It holds a gear motor in mesh with a wheel shaft's gear, and the shaft's inner bearing, which sees about 410 N in a landing; 100 a year, inside a sealed hull. With zero on the shaft's axis in the motor's mounting face (z toward the side plate), the motor's axis is at (-26.2, -14.5), with a 16x2 mm boss and four M3 holes on a 22 mm circle; the 10x19x5 bearing lies at z 1.3 to 6.3, and the gear, 19 mm in tip radius, at z 10.8 to 15.8. The side plate's face is at z 17, with M2.5 screws through a 5.5 mm round seat at (23.3, 0), a 5.8 mm one at (8.9, -21.5) and a 5.8x5.5 slot at (-43.2, -6), all 2.3 deep, each with a 3x1 mm O-ring on its floor that seals the screw when squeezed to 0.8 mm; the hull's wall is at x 28, and 3.2 mm radius bosses stand at (-40, -28.5), (0, -28.5) and (20.2, -20.2). On the robot's left side -y points up: there the deck's underside is at y -29 behind the shaft, and a rail from x -9.2 to 3.2 comes down to y -25.

The gears need a true 30 mm centre distance, so the motor's bore and the bearing seat belong in one piece. I mill it from 6061-T6 with its posts standing on it; loose posts would add joints between bearing and side plate.

The plate is 4 mm thick, enough to sink the M3 heads. A boss 24 mm across leaves 2.5 mm round the bearing. Its seat goes down to z 1, so the bearing has 0.3 mm of end play and isn't loaded when the carrier is screwed on.

The three posts are 7 mm thick. The two beside the gear pass its tips by 23.3 - 3.5 - 19 = 0.8 mm. Each ends in a 5.46 mm spigot, 1.5 mm long: the round seat places the carrier, the slot clocks it, and the wide seat only takes its screw.

The outline is notched round the hull's bosses and rail.

CAD program (OpenSCAD, mm):

```openscad
// Motor carrier. It also holds the inner bearing of a drive shaft.

$fn = 96;
EPS = 0.01;

LEAD = 0.4;  // lead-in chamfer of the motor's bore and the bearing seat
PITCH = [[2, 0.4], [2.5, 0.45], [3, 0.5], [4, 0.7], [5, 0.8]];  // ISO 261 coarse threads
CLEAR = [[2, 2.4], [2.5, 2.9], [3, 3.4], [4, 4.5]];  // ISO 273 clearance holes
SUNK_HEAD = 2.24;  // ISO 10642 head, in thread diameters

function polar(radius, angle) = radius * [cos(angle), sin(angle)];

PLATE_Y = 52;
CARRIER_BEARING = [10, 19, 5, 12.9];  // 6800-2Z
CARRIER_SEAT = CARRIER_BEARING[1] + 0.01;
MOTOR_BOSS = [16, 2];
MOTOR_PCD = 22;
MODULE = 1;
PINION_TEETH = 24;
GEAR_TEETH = 36;
MOTOR_ANGLE = 209;
MOTOR_AT = polar(MODULE * (PINION_TEETH + GEAR_TEETH) / 2, MOTOR_ANGLE);
CARRIER_Y = 35;
CARRIER_T = 4;
CARRIER_BOSS_D = 24;
CARRIER_BOSS_H = 6;
CARRIER_HOLE = 16.5;
POST_D = 7;
POST_THREAD = 7.5;
SPIGOT_D = 5.5;
SPIGOT_H = 1.5;
SPIGOT_EDGE = 0.3;
SPIGOT_PLAY = 0.04;
POSTS = [polar(23.3, 0), polar(23.3, -67.5), [-43.2, -6]];
CARRIER_BACK = [
    [27.5, 4, 4], [27.5, -3, 4], [15, -15, 6], [12.5, -26, 4],
    [5, -26, 3], [2, -22, 4], [-11, -22, 4], [-17, -28.5, 6],
    [-40.2, -28.5, 9], [-40.2, -13.5, 4], [-47.5, -9, 4], [-47.5, -0.6, 4]
];  // x, y, corner radius
CARRIER_OUTLINE = concat(CARRIER_BACK, [[-14, -0.6, 4], [-8, 13, 8], [8, 13, 8]]);

function drill_point(d) = d / 2 / tan(70);

function tap_drill_depth(d, depth) = depth + 2 * lookup(d, PITCH);

// A tapped hole that goes down from its mouth, with the tap drill's end.
module blind_thread(d, depth) {
    core = d - lookup(d, PITCH);
    floor_z = -tap_drill_depth(d, depth);
    rotate_extrude()
        polygon([
            [0, EPS], [d / 2, EPS], [d / 2, -depth], [core / 2, -depth],
            [core / 2, floor_z], [0, floor_z - drill_point(core)]
        ]);
}

// A clearance hole for a countersunk screw, going down from its mouth.
module sunk_hole(d, depth) {
    head = SUNK_HEAD * d / 2;
    hole_r = lookup(d, CLEAR) / 2;
    rotate_extrude()
        polygon([
            [0, EPS], [head, EPS], [head, 0], [hole_r, hole_r - head],
            [hole_r, -depth - EPS], [0, -depth - EPS]
        ]);
}

POST_H = PLATE_Y - CARRIER_Y;
MOTOR_SCREWS = [for (k = [0:3]) MOTOR_AT + polar(MOTOR_PCD / 2, 45 + 90 * k)];
MOTOR_BORE = MOTOR_BOSS[0] + 0.04;

function unit(v) = v / norm(v);

// The arc that rounds the corner at p, from the side of before to that of after.
function corner_arc(before, p, after, r) =
    let (
        a = unit(before - p),
        b = unit(after - p),
        half = acos(a * b) / 2,
        centre = p + unit(a + b) * r / sin(half),
        start = p + a * r / tan(half) - centre,
        from = atan2(start[1], start[0]),
        turn = 180 - 2 * half,
        way = cross(a, b) < 0 ? 1 : -1,
        steps = ceil($fn * turn / 360)
    )
    [for (i = [0:steps]) centre + polar(r, from + way * turn * i / steps)];

module carrier_outline(corners) {
    n = len(corners);
    xy = [for (c = corners) [c[0], c[1]]];
    polygon([
        for (i = [0:n - 1])
            each corner_arc(xy[(i + n - 1) % n], xy[i], xy[(i + 1) % n], corners[i][2])
    ]);
}

module post() {
    spigot_r = (SPIGOT_D - SPIGOT_PLAY) / 2;
    top = POST_H + SPIGOT_H;
    rotate_extrude()
        polygon([
            [0, 0], [POST_D / 2, 0], [POST_D / 2, POST_H], [spigot_r, POST_H],
            [spigot_r, top - SPIGOT_EDGE], [spigot_r - SPIGOT_EDGE, top], [0, top]
        ]);
}

// A plate on three posts that holds a gear motor at the gears' centre distance.
module carrier(corners) {
    difference() {
        union() {
            linear_extrude(CARRIER_T) carrier_outline(corners);
            for (p = POSTS) translate(p) post();
        }
        translate(MOTOR_AT) {
            translate([0, 0, -EPS]) cylinder(d = MOTOR_BORE, h = CARRIER_T + 2 * EPS);
            translate([0, 0, -EPS])
                cylinder(r1 = MOTOR_BORE / 2 + LEAD + EPS, r2 = MOTOR_BORE / 2, h = LEAD + EPS);
        }
        for (p = MOTOR_SCREWS)
            translate([p[0], p[1], CARRIER_T]) sunk_hole(3, CARRIER_T);
        for (p = POSTS)
            translate([p[0], p[1], POST_H + SPIGOT_H]) blind_thread(2.5, POST_THREAD);
    }
}

difference() {
    union() {
        carrier(CARRIER_OUTLINE);
        cylinder(d = CARRIER_BOSS_D, h = CARRIER_BOSS_H);
    }
    translate([0, 0, -EPS]) cylinder(d = CARRIER_HOLE, h = CARRIER_BOSS_H + 2 * EPS);
    translate([0, 0, CARRIER_BOSS_H - CARRIER_BEARING[2]])
        cylinder(d = CARRIER_SEAT, h = CARRIER_BEARING[2] + EPS);
    translate([0, 0, CARRIER_BOSS_H - LEAD])
        cylinder(r1 = CARRIER_SEAT / 2, r2 = CARRIER_SEAT / 2 + LEAD + EPS, h = LEAD + EPS);
}
```
